This spring connects one blade of an RJ45 plug to a host board. Datum: x from the port's middle, y back from the jack's face, z toward the board, whose face is at 25.1 and whose 0.9 mm hole is at x 4.445, y 13.4; the board is 1.6 thick. The blade comes in from the front at x 3.57 and stops with its edge at z 15.7, bearing near y 7.7. Its slot may be only 0.508 wide, and the plug's body behind it reaches down to z 14.9. Press the blade with at least 0.98 N, for 750 matings, at 1.5 A. Neighbouring springs lie 1.02 away and need 0.4 of air. A plastic holder offers a hole 0.6 x 0.4 from z 23 to 24.4 and a wall at y 13.6. The housing offers a ledge at z 12.83, from y 2 to 7.5, and a 0.4 wide slit at y 10.8 to 11.9 that ends at z 18.84. Quantity: 800,000 a year.

Blade and board hole are 0.875 apart sideways, so one strip has to spring, carry current and jog across. I use spring-temper phosphor bronze, 0.35 thick, stamped, bent and gold plated. Its bends have a 0.7 inner radius, twice the thickness.

From the tail it goes down to a heel, forward along a free run, round a nose on the ledge, and back up as the beam. Run, nose and beam all flex, which spreads the bending. The beam stands at 34.5 degrees when free, as the model shows it. The slit's end holds it down at 31, and the blade pushes it down about 0.9 more, to 21 degrees. I estimate 1.3 N, to be tested. That counts on the 3.5 degrees of preload: bent to 31, the spring would turn 10 degrees instead of 13.5 and give about 1.3 x 10 / 13.5 = 0.96 N, just short of 0.98. A flatter ramp, at 11 degrees once the beam is held, keeps it below the plug's body.

The beam is 0.48 wide for the 0.508 slot and narrows to 0.3 in the slit. The run is 0.6 wide, leaving 0.42 of air. In the holder, a 0.7 barb bites the 0.6 hole, and a 0.85 shank forms the stop.

The model, in CadQuery:

```python
"""Near contact 1, free: its beam stands at 34.5 degrees, and the slit's end will hold it down at 31."""

from math import cos, radians, sin, tan
import cadquery as cq

HEIGHT = 25
DEPTH = 28
PIN_TIP = 28.6
NEAR, FAR = 1, -1
MID = HEIGHT / 2
WAYS, WAY_PITCH, TAIL_PITCH = 8, 1.02, 1.27
CONTACT_W, CONTACT_T, CONTACT_R, POINT_W, POINT_L = 0.48, 0.35, 0.7, 0.3, 0.3
TAIL_Y, TAIL_STAGGER = {NEAR: 13.4, FAR: 19.75}, 2.54
NOSE_Y = 3.2
TIP_W, TIP_L = 0.3, 2.3  # narrowed behind the blade's reach, so that the housing's teeth between the slits are thick enough to fill
RAMP_L, RAMP_ANGLE, BEAM_L, BEAM_ANGLE = 2.6, 11, 6.5, 31  # a ramp keeps the beam clear of the plug's body
PRELOAD = 3.5  # degrees by which the slit's end holds ramp and beam down to the angles above; the nose is bent more open by as much
RUN_SLOPE = 5  # the run rises free from the nose to the holder, and springs with the beam
RUN_W = 0.6  # run and nose are wider below the port's floor; all above it enters the plug's slots
SHANK_W, SHANK_Z, JOG_Z = 0.85, {NEAR: 19, FAR: 13.5}, (19.5, 21.3)
ROOT_W, BARB_W, BARB_L = 0.6, 0.7, 0.6  # the barb bites 0.1 into its hole
BAY_Y = 11.9
BAY_W = 11.6
WEB = 0.65
NOSE_R = CONTACT_R + CONTACT_T
NOSE_LEVEL = WEB / 2 + NOSE_R
COMB_TOP = (NOSE_LEVEL + NOSE_R * cos(radians(RAMP_ANGLE)) + RAMP_L * sin(radians(RAMP_ANGLE))
            + CONTACT_R * (cos(radians(RAMP_ANGLE)) - cos(radians(BEAM_ANGLE))) + BEAM_L * sin(radians(BEAM_ANGLE)))
INSERT_TOP = 24.4
CAP_T = 1.4
CAP_Z = INSERT_TOP - CAP_T


def both_sides(half):
    """A symmetric outline from its right half."""
    return half + [(-x, y) for x, y in reversed(half)]


def bent_strip(start, heading, steps, thick):
    """Edge view of a bent strip, about its middle line."""
    x, y = start
    angle = radians(heading)
    stations = [(x, y, angle, False)]  # the last item marks the middle of a bend
    for length, turn, radius in steps:
        x, y = x + length * cos(angle), y + length * sin(angle)
        stations.append((x, y, angle, False))
        if turn:
            r = (radius + thick / 2) * (1 if turn > 0 else -1)
            cx, cy = x - r * sin(angle), y + r * cos(angle)
            for a, middle in ((angle + radians(turn / 2), True), (angle + radians(turn), False)):
                x, y = cx + r * sin(a), cy - r * cos(a)
                stations.append((x, y, a, middle))
            angle += radians(turn)

    left, right = [[(x - s * sin(a), y + s * cos(a), middle) for x, y, a, middle in stations]
                   for s in (thick / 2, -thick / 2)]
    outline = left + right[::-1]
    strip = cq.Workplane("YZ").moveTo(*outline[0][:2])
    via = None
    for x, y, middle in outline[1:]:
        if middle:
            via = (x, y)
        elif via:
            strip = strip.threePointArc(via, (x, y))
            via = None
        else:
            strip = strip.lineTo(x, y)
    return strip.close()


def way_place(row, way):
    """x of a contact's beam, and x and y of its tail. With the latch down, way 1 is on the left."""
    i = way - 1 if row == FAR else WAYS - way
    off = i - (WAYS - 1) / 2
    return off * WAY_PITCH, off * TAIL_PITCH, TAIL_Y[row] + (0 if i % 2 else TAIL_STAGGER)


def contact_steps(row, way):
    """From the tail's tip: down the leg, forward along the run, round the nose, and up ramp and beam."""
    bend, slope, heel = CONTACT_R + CONTACT_T / 2, radians(RUN_SLOPE), 90 - row * RUN_SLOPE
    run = (way_place(row, way)[2] - NOSE_Y - bend * sin(slope)) / cos(slope)
    heel_z, setback = MID + row * (NOSE_LEVEL - bend * cos(slope) + run * sin(slope)), bend * tan(radians(heel / 2))
    return [(PIN_TIP - heel_z - setback, -heel, CONTACT_R),
            (run - setback, -row * (180 + RUN_SLOPE - RAMP_ANGLE - PRELOAD), CONTACT_R),
            (RAMP_L, row * (BEAM_ANGLE - RAMP_ANGLE), CONTACT_R), (BEAM_L, 0, 0)]


def contact_outline(row, way, end):
    """Seen from the front, down to z = end: pointed tail, barb, and a shank that jogs to the beam's pitch."""
    beam, tail, _ = way_place(row, way)
    barb_z, foot_z = CAP_Z + BARB_L, SHANK_Z[row]
    sections = [(tail, POINT_W, PIN_TIP), (tail, CONTACT_W, PIN_TIP - POINT_L),
                (tail, CONTACT_W, barb_z + BARB_L), (tail, BARB_W, barb_z), (tail, ROOT_W, barb_z), (tail, ROOT_W, CAP_Z),
                (tail, SHANK_W, CAP_Z), (tail, SHANK_W, JOG_Z[1]), (beam, SHANK_W, JOG_Z[0]), (beam, SHANK_W, foot_z + POINT_L),
                (beam, RUN_W, foot_z), (beam, RUN_W, end)]
    return [(x - w / 2, z) for x, w, z in sections] + [(x + w / 2, z) for x, w, z in reversed(sections)]


row = NEAR
way = 1

bend, ramp, beam = CONTACT_R + CONTACT_T / 2, radians(RAMP_ANGLE + PRELOAD), radians(BEAM_ANGLE + PRELOAD)
wide_y = NOSE_Y - bend * sin(ramp) - POINT_L
tip_y = wide_y + POINT_L + RAMP_L * cos(ramp) + bend * (sin(beam) - sin(ramp)) + (BEAM_L - TIP_L) * cos(beam)

strip = bent_strip((way_place(row, way)[2], PIN_TIP), -90, contact_steps(row, way), CONTACT_T).extrude(BAY_W / 2, both=True)
front = cq.Workplane("XZ").polyline(contact_outline(row, way, 0)).close().extrude(DEPTH, both=True)

beam_plane = cq.Workplane("XY", origin=(way_place(row, way)[0], 0, MID + row * (NOSE_LEVEL + CONTACT_R / 2)))
blade = (
    beam_plane
    .polyline(both_sides([(RUN_W / 2, wide_y), (CONTACT_W / 2, wide_y + POINT_L), (CONTACT_W / 2, tip_y - POINT_L),
                          (TIP_W / 2, tip_y), (TIP_W / 2, BAY_Y)]))
    .close()
    .extrude(row * COMB_TOP)
)
trim = (
    beam_plane
    .polyline(both_sides([(RUN_W, wide_y), (RUN_W, BAY_Y)]))
    .close()
    .extrude(row * COMB_TOP)
    .cut(blade)
)

result = strip.intersect(front).cut(trim)
```
